The shaft joins a quadcopter's gear wheel to the propeller above it. Datum: its lower end, z = 0.

- Gear wheel: bore 2.92 mm, z = 0 to 6, pressed on.
- Bearings: inner rings of 3 mm bore at z = 6 to 8 and 22 to 24. The shaft is passed up through them by hand.
- Propeller hub: z = 24.4 to 35, locked by a 1.4 mm screw through the axis at z = 30.5.
- Each hub has a key face 0.7 mm from the axis: the wheel's over the lowest 2.5 mm, the propeller's over the top 2.5 mm. Both are on the same side, square to the screw.
- Torque up to 6 mN m, 0.5 N of lift, 5,500 rpm.
- Every gram counts four times; 40,000 a year.

Torque is small, so mass decides. A 3 mm tube with a 0.3 mm wall sees 6 × 1.5 / 4.7 = 2 MPa of shear in its full section. It weighs 0.7 g, where a solid steel pin would weigh almost 2 g.

Stainless tube is bought ready ground to 2.984 to 2.990 mm, and needs no finishing on its diameter. Tube ground to 3 g6, which is 2.992 to 2.998 mm, is too thick: the bearing rings' bores run from 2.992 to 3.000 mm, so the tightest pair binds by 0.006 mm and won't slide together by hand. The thinner tube has 0.002 to 0.016 mm of play in every ring, and the gear wheel's 2.92 mm bore still grips it by 0.064 to 0.070 mm. The shop saws it to 35 mm. The mill then cuts both flats and drills the cross hole in one holding, which keeps them in line with each other. Tumbling rounds the ends.

Each flat is 0.8 mm deep and 2.5 mm long. It opens the tube's wall there, which so small a torque allows. The flat sets the angle of its hub, and the shoulder behind it sets how far the hub goes on. With the propeller on its key, the 1.5 mm cross hole lines up with the screw.

CAD program (CadQuery, mm):

```python
"""Rotor shaft, built up from its lower end at z = 0. GEAR_Z, SHAFT_Z and PROP_SCREW_Z are heights above the ground that the quadcopter stands on."""

import cadquery as cq

GEAR_Z = 20.4
GEAR_HUB_DROP = 3.4
SHAFT_D, SHAFT_WALL, SHAFT_L = 2.987, 0.3, 35  # ground to 2.984 to 2.990, so that it slides through the bearings' inner rings
SHAFT_Z = GEAR_Z - GEAR_HUB_DROP
FLAT_DEPTH, FLAT_L = 0.8, 2.5  # at both ends: each flat clocks its piece, and its shoulder stops it
PROP_SCREW_Z = 47.5
CROSS_HOLE_D = 1.5


def flat(z):
    """What one flat takes off the shaft, from that height up; in a hub it is the key."""
    return cq.Workplane("XY", origin=(0, SHAFT_D / 2 - FLAT_DEPTH, z)).box(
        SHAFT_D, FLAT_DEPTH + 0.1, FLAT_L, centered=(True, False, False)
    )


cross_hole = (
    cq.Workplane("XZ", origin=(0, 0, PROP_SCREW_Z - SHAFT_Z))
    .circle(CROSS_HOLE_D / 2)
    .extrude(SHAFT_D, both=True)
)

shaft = (
    cq.Workplane("XY")
    .circle(SHAFT_D / 2)
    .circle(SHAFT_D / 2 - SHAFT_WALL)
    .extrude(SHAFT_L)
    .cut(flat(0))
    .cut(flat(SHAFT_L - FLAT_L))
    .cut(cross_hole)
)

result = shaft
```
